Please draw a control knob for a guitar, 40,000 a year. A player turns it through 300 degrees, often with one finger and without looking, and sometimes pulls on it.

Heights count from the panel's face, z = 0. The shaft is 6 mm in diameter and ends at z = 12.4. From z = 5.4 up it has a flat, 1.5 mm from the axis. Round its foot are a washer and a nut, 11.6 mm across at most, up to z = 2.5, and a 7 mm threaded bush up to z = 4.4. The knob must hide these, must not rub on the panel, and must come off again for repairs. Above the panel, a circle 25 mm in diameter is free round the axis. It sees sweat and dry rooms.

A round part that must take a thread and a good finish is quick to turn from C360 brass bar; polish and black chrome protect it from sweat. The knob is 18.5 mm in diameter and 16 mm high, with a low dome 2.5 mm high on top to ease the rim for the finger. The dome alone would still meet the side at a sharp corner of 120°, so the rim is rounded to a radius of 0.5 mm.

It sits 1 mm above the panel. A recess 13 mm wide and 4.2 mm deep swallows nut and washer, and ends 0.8 mm above the bush. The 6.1 mm bore is 12.5 mm deep, so its end stays 1.1 mm above the shaft and the gap at the panel can be set freely.

An M3 set screw bears on the flat. It turns the shaft positively, resists a pull and lets the knob come off. Its axis is 7.5 mm up the knob, or z = 8.5, close to the middle of the flat. A 6 mm screw ends 1.75 mm below the surface, where no finger meets it.

The model, in FreeCAD:

```python
"""Knob. Its z = 0 is its underside, 1 mm above the panel's face."""

import FreeCAD as App
import Part
from FreeCAD import Vector

KNOB_D = 18.5
KNOB_H = 16
KNOB_DOME = 2.5
KNOB_RIM_R = 0.5  # where the dome meets the side
KNOB_RECESS, KNOB_BORE, KNOB_SCREW_Z = (13, 4.2), (6.1, 12.5), 7.5  # on a standard 6 mm D shaft

r = KNOB_D / 2
dome_r = (r**2 + KNOB_DOME**2) / (2 * KNOB_DOME)


def edges_at(shape, z):
    return [e for e in shape.Edges if all(abs(v.Z - z) < 1e-3 for v in e.Vertexes)]


dome = Part.makeSphere(dome_r, Vector(0, 0, KNOB_H - dome_r))
knob = Part.makeCylinder(r, KNOB_H).common(dome)
knob = knob.makeFillet(KNOB_RIM_R, edges_at(knob, KNOB_H - KNOB_DOME))
knob = knob.makeChamfer(0.4, edges_at(knob, 0))
for d, depth in (KNOB_RECESS, KNOB_BORE):
    knob = knob.cut(Part.makeCylinder(d / 2, depth))
screw = Part.makeCylinder(1.5, KNOB_D, Vector(0, 0, KNOB_SCREW_Z), Vector(1, 0, 0))  # M3
knob = knob.cut(screw)

result = knob
Part.show(result)
```
